- Sits on the shaft of a quarter-turn latch that holds a drone's battery drawer shut, and keeps the latch's cam at the right depth.
- Datum: inner face of the drawer's door, on the shaft's axis; depth inward.
- Shaft: 6 mm round.
- Door's stiffening angle: its inner face at depth 2.
- Frame post that the cam must pass behind: its far face at depth 8. The cam needs 0.1 mm of air there.
- Cam: 12 mm wide, turns with the shaft.
- The angle's foot lies 10.2 mm below the axis.
- A wave spring under the knob presses the stack together with 20 N. The latch is turned by hand at each battery change, without grease, in dust and at -20 to 40 °C.
- Make 240 a year.

Depth is what this part is for. The cam's face must lie at 8.1 and the angle's at 2, so the spacer is 6.1 mm long.

It is a plain ring with a 6.2 mm bore, free on the 6 mm shaft. Its outside is 12 mm, the same as the cam's width, so it backs the cam fully and stays well clear of the angle's foot. The 20 N of the spring over 83 mm² is only 0.24 MPa.

Each turn of the latch rubs the ring against the angle or the cam. Acetal slides on aluminium without grease and hardly swells in the wet, so the length holds. A rod is drilled and the ring parted off, which sets bore and length on one machine.

The model, in build123d:

```python
"""Latch spacer. z = 0 is the end against the cam, at depth 8.1; z runs outward, to the angle."""

from build123d import *

CORNER = 8
ANGLE_T = 2
CAM_W = 12
CAM_GAP = 0.1
CAM_SPACER = CORNER - ANGLE_T + CAM_GAP
LATCH_HOLE = 6.2


def outline(points, plane=Plane.XY, radius=0):
    with BuildSketch(plane) as sketch:
        Polygon(*points, align=None)
        if radius:
            fillet(sketch.vertices(), radius)
    return sketch.sketch


def turned(*points):
    """A lathe profile of diameters and heights, revolved about z."""
    revolve(outline([(d / 2, z) for d, z in points], Plane.XZ), Axis.Z)


outer = CAM_W
inner = LATCH_HOLE
length = CAM_SPACER
lead = 0

with BuildPart() as part:
    if lead:
        turned((inner, 0), (outer - 2 * lead, 0), (outer, lead), (outer, length - lead), (outer - 2 * lead, length), (inner, length))
    else:
        turned((inner, 0), (outer, 0), (outer, length), (inner, length))

result = part.part
```
